The upper cover of an indoor robot, 500 a year, lifted off for service. x rearward, y right, z from the floor.

- Four posts with 30 mm square pads at x = ±305, y = ±203, tops at z = 352. A top module's 50 mm round feet stand on them and may hold the cover down.
- The module's wall, 777 x 552 inside, hangs to z = 350.
- Frame beams at z = 343 carry 8 mm foam, to be squeezed by about a third.
- Scanners, 98 mm round, at (384, 229) and (-384, -229), reach from z = 212 to 300. They need a free view below 212.
- Sockets for 20 mm plugs at (-266, -133), (-266, -163), (-158, -172), and a small aerial socket at (-130, -168).
- A 0.5 kg router hangs on the rear wall from two 8 mm rubber nuts, 60 apart, z = 258.
- 5 to 40 °C.

No screws are needed: foam pushes the cover up and the module's feet hold it down. I vacuum-form it in ABS with a 3.8 mm wall, since an injection mould of this size doesn't suit 500 a year. The openings are routed.

The rim ends at z = 212, above the scanners' view. The plan is 850 x 540 mm and swells only toward the two scanners, to 890 x 580 mm, which leaves them about 4 mm.

The shoulder lies at z = 312. From there a step rises to z = 352 and narrows to about 760 x 455 mm, so that the module's wall passes round it. The roof's underside leaves 5.2 mm for the foam.

Walls have 2.6° of draft and the step 15°, with a 22 mm cove for an even wall.

The post windows are 32 mm, 1 mm clear all round. Over 305 mm, ABS grows about 0.5 mm in 20 °C.

The part in CadQuery (millimetres):

```python
"""Shell."""

import math
import cadquery as cq

SIDES = (-1, 1)
SHELL_X, SHELL_Y, SHELL_CORNER = 425, 270, 50
SWELL, SWELL_X, SWELL_CORNER, SWELL_BLEND = 26, 150, 60, 300  # the plan swells toward each scanner, and clears it by 4
RIM_Z, SHOULDER_Z, TOP_Z = 212, 312, 352
SHELL_DRAFT, SHELL_EDGE = 2.6, 10
STEP_X, STEP_Y, STEP_CORNER, STEP_DRAFT, STEP_COVE = 391, 238, 24, 15, 22
SHELL_WALL = 3.8
PAD_WINDOW, WINDOW_CORNER = 32, 4
SOCKET_WINDOWS = [((-266, -148), (42, 60)), ((-144, -172), (58, 40))]
POST_X = 305
POST_Y = 203
ROUTER_Z = 310
ROUTER_PAD = 3
ROUTER_HOLES = [(b * 30, -52.5) for b in SIDES]
WELL_NUT_D = 8
POSTS = [(a * POST_X, b * POST_Y) for a in SIDES for b in SIDES]
SHELL_WINDOWS = [(post, (PAD_WINDOW, PAD_WINDOW)) for post in POSTS] + SOCKET_WINDOWS


def tan(degrees):
    return math.tan(math.radians(degrees))


def slab(size, radius, z0, z1, at=(0, 0)):
    return (
        cq.Workplane("XY")
        .box(size[0], size[1], z1 - z0, centered=(True, True, False))
        .edges("|Z")
        .fillet(radius)
        .translate((at[0], at[1], z0))
    )


SWELL_ANGLE = math.degrees(math.atan2(SWELL, SHELL_Y + SWELL))
ROUTER_PLACE = (
    cq.Location((SHELL_X + ROUTER_PAD + 1.2, 0, RIM_Z))
    * cq.Location((0, 0, 0), (0, 0, 1), -SWELL_ANGLE / 2)
    * cq.Location((0, 0, 0), (0, 1, 0), -SHELL_DRAFT)
    * cq.Location((0, 0, ROUTER_Z - RIM_Z))
)


def shell_body(inset):
    """The solid whose skin lies inset under the shell's outside."""
    half = [(SHELL_X, -SHELL_Y), (SHELL_X, 0), (SHELL_X + SWELL, SHELL_Y + SWELL), (SWELL_X, SHELL_Y)]
    step_in = inset * tan(45 - STEP_DRAFT / 2)

    corners = [(s * x, s * y, RIM_Z) for s in (1, -1) for x, y in half]
    plan = cq.Face.makeFromWires(cq.Wire.makePolygon(corners, close=True))
    for (x, y), radius in zip(half, (SHELL_CORNER, SWELL_BLEND, SWELL_CORNER, SWELL_BLEND)):
        vertices = [
            min(plan.Vertices(), key=lambda v: math.dist(v.toTuple(), (s * x, s * y, RIM_Z)))
            for s in SIDES
        ]
        plan = plan.fillet2D(radius, vertices)
    if inset:
        plan = cq.Face.makeFromWires(plan.outerWire().offset2D(-inset)[0])

    body = (
        cq.Workplane("XY", origin=(0, 0, RIM_Z))
        .add(plan)
        .extrude(SHOULDER_Z - RIM_Z - inset, taper=SHELL_DRAFT)
        .faces(">Z")
        .edges()
        .fillet(SHELL_EDGE - inset)
    )
    step_plan = (
        cq.Sketch()
        .rect(2 * (STEP_X - step_in), 2 * (STEP_Y - step_in))
        .vertices()
        .fillet(STEP_CORNER - step_in)
    )
    step = (
        cq.Workplane("XY", origin=(0, 0, SHOULDER_Z - inset))
        .placeSketch(step_plan)
        .extrude(TOP_Z - SHOULDER_Z, taper=STEP_DRAFT)
    )
    body = body.union(step).faces(">Z").edges().fillet(SHELL_EDGE - inset)
    shoulder = body.faces("|Z").faces(">Z[-2]").val()
    return body.newObject(shoulder.innerWires()[0].Edges()).fillet(STEP_COVE + inset)


shell = shell_body(0).cut(shell_body(SHELL_WALL))
for at, size in SHELL_WINDOWS:
    shell = shell.cut(slab(size, WINDOW_CORNER, TOP_Z - 2 * SHELL_WALL, TOP_Z, at))
for y, z in ROUTER_HOLES:
    drill = cq.Workplane("YZ", origin=(0, y, z)).circle(WELL_NUT_D / 2).extrude(-12)
    shell = shell.cut(cq.Workplane(obj=drill.val().moved(ROUTER_PLACE)))

result = shell
```
